Please design the bar that ties the two side plates of a cable reel together. Each reel has four, so 1,200 a year, and I want one part for all four places.

The plates' inner faces are 570 mm apart, with one 6.6 mm hole for each bar end. Sheet panels are screwed to the bars with M5. Measured from mid-length, their holes lie at -240, -9, 53 and 240 mm, all on one face. At one place a thin wall is also fixed with M3 at ±160 mm, on a face square to the first.

As worst case, let one bar take the full 150 N cable pull at mid-length. The reel gets wet.

One part for four places means that every bar carries all the threads, used or not. That costs a few tapped holes and saves sorting.

I take 16 mm square 6061-T6 bar, sawn to 570 mm, drilled and tapped. Square stock gives flat seats for the panels and two faces at right angles without milling. Each end has an M6 thread 13 mm deep. The M5 threads are 11 mm deep and the M3 ones 7 mm, all blind.

The load case gives 150 x 570 / 4 = 21.4 N m. Even if the M5 hole near the middle went right through, 11 x 16² / 6 = 469 mm³ would remain, and the stress would be 46 MPa. The bar would sag about 1.5 mm, which the panels tolerate. The alloy stands the wet without a coat.

CAD program (CadQuery, mm):

```python
"""Cross bar."""

import cadquery as cq

PITCH = {2: 0.4, 2.5: 0.45, 3: 0.5, 4: 0.7, 5: 0.8, 6: 1, 8: 1.25, 12: 1.5}
REEL_W = 290
PLATE_T = 5
REEL_IN = REEL_W - PLATE_T
CROSS_BAR = 16
CROSS_HOLES = (-240, -9, 53, 240)
BULKHEAD_SCREWS = (-160, 160)


def tap(workplane, points, d, depth):
    """Cutters for blind threads of that depth, with their drilled run-out."""
    core, bottom = d - PITCH[d], depth + 1.6 * PITCH[d]
    cutter = (
        cq.Workplane("XZ")
        .polyline(
            [
                (0, 0),
                (d / 2, 0),
                (d / 2, -depth),
                (core / 2, -depth),
                (core / 2, -bottom),
                (0, -bottom - 0.18 * core),
            ]
        )
        .close()
        .revolve(360, (0, 0), (0, 1))
        .val()
    )
    return workplane.pushPoints(points).eachpoint(lambda loc: cutter.moved(loc), True)


MID = [(0, 0)]

right = cq.Workplane("YZ", origin=(REEL_IN, 0, 0))
left = cq.Workplane("ZY", origin=(-REEL_IN, 0, 0))
top = cq.Workplane("XY", origin=(0, 0, CROSS_BAR / 2))
front = cq.Workplane("XZ", origin=(0, -CROSS_BAR / 2, 0))

bar = (
    cq.Workplane("XY")
    .box(2 * REEL_IN, CROSS_BAR, CROSS_BAR)
    .cut(tap(right, MID, 6, 13))
    .cut(tap(left, MID, 6, 13))
    .cut(tap(top, [(u, 0) for u in CROSS_HOLES], 5, 11))
    .cut(tap(front, [(u, 0) for u in BULKHEAD_SCREWS], 3, 7))
)

result = bar
```
